Behind this cover lie a vehicle's inverter and drive motors. It closes an opening of 290 x 138 mm in the upright tail. Take the middle of the opening as datum, x across and y up.

Six M5 nuts are already in the hull, at x ±157 and y 0, ±59. There are none along the top and bottom edges, where the cover must still press the seal. That is a foam frame, 332 x 158 mm outside and 3 mm thick, squeezed to 2 mm by spacer rings on the screws. Reckon with 20 kPa from the foam.

Mud, wet grass and the odd kick. Ten a year, each opened for service with one key.

The screws stand only at the two ends, so the long edges span 314 mm on their own. The foam pushes with about 0.2 N per millimetre there. Under that load, if it stayed constant, a flat 1.9 mm sheet would bow by about 2.6 mm. The seal is squeezed by just 1 mm and pushes less as it expands, so the sheet would stay on it, but at mid-length the foam would be almost slack. With both long edges turned out by 12 mm, the same sheet bows by less than 0.2 mm.

So the cover is mild steel, laser cut with two parallel bends of 2 mm inside radius, and powder coated. The flanges point away from the hull, which leaves the sealing face flat and gives fingers a hold.

It measures 332 x 166 mm. The foam, 158 mm high, lies wholly under its flat part, between the bends. The six holes are 6 mm for M5, which allows for the scatter of nuts pressed into a welded hull.

The part in CadQuery (millimetres):

```python
"""Tail hatch."""

import cadquery as cq

LID_T = 1.9
HATCH_WIDE = 290
HATCH_LAP = 12
HATCH_FLANGE = 12
TAIL_HATCH = 138

HATCH_LONG = HATCH_WIDE + 3.5 * HATCH_LAP
high = TAIL_HATCH

y = high / 2 + HATCH_LAP + 2
radius = 2

# The space between the flanges, rounded to the inside of the bends
inside = (
    cq.Workplane("XY", origin=(0, 0, LID_T))
    .box(HATCH_LONG, 2 * (y - LID_T), HATCH_FLANGE, centered=(True, True, False))
    .edges("|X and <Z")
    .fillet(radius)
)

screws = (
    cq.Workplane("XY")
    .rarray(HATCH_WIDE + 2 * HATCH_LAP, high / 2 - 10, 2, 3)
    .circle(6 / 2)
    .extrude(LID_T)
)

cover = (
    cq.Workplane("XY")
    .box(HATCH_LONG, 2 * y, HATCH_FLANGE, centered=(True, True, False))
    .edges("|X and <Z")
    .fillet(radius + LID_T)
    .cut(inside)
    .cut(screws)
)

result = cover
```
